A home battery is a stack of units on a low base. This part closes the base's front, sides and rear corners.

- Datum: centre of the footprint on the floor; y to the back, z up.
- Flush with the units above: 540 x 350 mm, corner radius 8. Their wall begins at z 40.5; leave a 1 mm seam.
- Inside, it is joined to a steel tray of 537.6 x 347.6, corner radius 6.8, from z 0 to 13.
- A steel back panel, 470 wide and from z 0.5 to 39.5, lies flush in the middle of the rear.
- Each side takes M4 screws at y 161, z 27 (tie to the units above) and y 124, z 20.
- Posts carry the stack. If the tower is hoisted by its top, the base's 5 kg hangs on two tie screws, 25 N each.
- Sheltered outside wall, rain and dust to IP55, -10 to 55 °C. Hands touch the edges.
- 20,000 a year.

The tray and the flush outline lie (540 - 537.6) / 2 = 1.2 mm apart, so the wall is 1.2 mm sheet. DC01 takes the bends and welds to the steel tray and back.

One strip, about 1.29 m long, runs round the front and both sides and turns 35 mm into the rear. The two seams with the back panel then lie on a flat face, clear of the corner bends. Laser cutting spares a blanking tool of that length for a strip with only four holes.

The wall stands from z 0.5 to 39.5. It clears the floor and leaves the 1 mm seam above, so no weight reaches it. Two 5.4 mm holes in each side take pressed-in M4 nuts, since 1.2 mm of sheet holds under two turns of thread.

Left square, the cut edges would be too sharp for the hands, so both rims of the top and bottom edges are broken by 0.25 mm. The four holes stay square, since the pressed-in nuts grip by the metal at their rims. So do the strip's two ends, which are welded to the back panel. The powder coat follows after welding, so that it covers the seams too.

CAD program (build123d, mm):

```python
"""Base wall."""

from build123d import *

WIDTH, DEPTH, CORNER_R = 540, 350, 8
BASE_H = 40
MODULE_H = 170
MODULES = 2
SEAM = 0.5  # each wall stops this short of the stacking plane
CLINCH = {4: (5.4, 7.9, 2), 5: (6.4, 8.7, 2)}
EDGE_BREAK = 0.25  # on the top and bottom edges, which hands touch
SHEET = 1.2
BACK_W = 470
EDGE_Y = 161  # y of the tie screws
TIE_SCREW_Z = 13
TIE_HOLES = [BASE_H - TIE_SCREW_Z] + [BASE_H + k * MODULE_H + TIE_SCREW_Z for k in range(MODULES + 1)]
BASE_EARTH = (124, 20)  # y, z of the base's side screw
CUT = Mode.SUBTRACT
MIDDLE = ((0, 0),)


def level(z):
    return Plane.XY.offset(z)


def side(x):
    """Sketches in y, z; extrudes toward the right."""
    return Plane.YZ.offset(x)


def grown(size, by):
    """A rounded rectangle's width, height and radius, larger by so much all round."""
    return size[0] + 2 * by, size[1] + 2 * by, max(size[2] + by, 0.5)


def discs(plane, d, at=MIDDLE):
    with BuildSketch(plane) as sketch:
        with Locations(*at):
            Circle(d / 2)
    return sketch.sketch


height = BASE_H
holes = [(CLINCH[4][0], [(EDGE_Y, TIE_HOLES[0]), BASE_EARTH])]

with BuildPart() as wall:
    with BuildSketch(level(SEAM)):
        RectangleRounded(WIDTH, DEPTH, CORNER_R)
        RectangleRounded(*grown((WIDTH, DEPTH, CORNER_R), -SHEET), mode=CUT)
        with Locations((0, DEPTH / 2)):
            Rectangle(BACK_W, 4 * SHEET, mode=CUT)
    extrude(amount=height - 2 * SEAM)
    for d, at in holes:
        extrude(discs(side(0), d, at), WIDTH, both=True, mode=CUT)
    rims = wall.edges().group_by(Axis.Z)
    chamfer([edge for edge in rims[0] + rims[-1] if edge.length > 2 * SHEET], EDGE_BREAK)  # not the short edges at the welded ends

result = wall.part
```
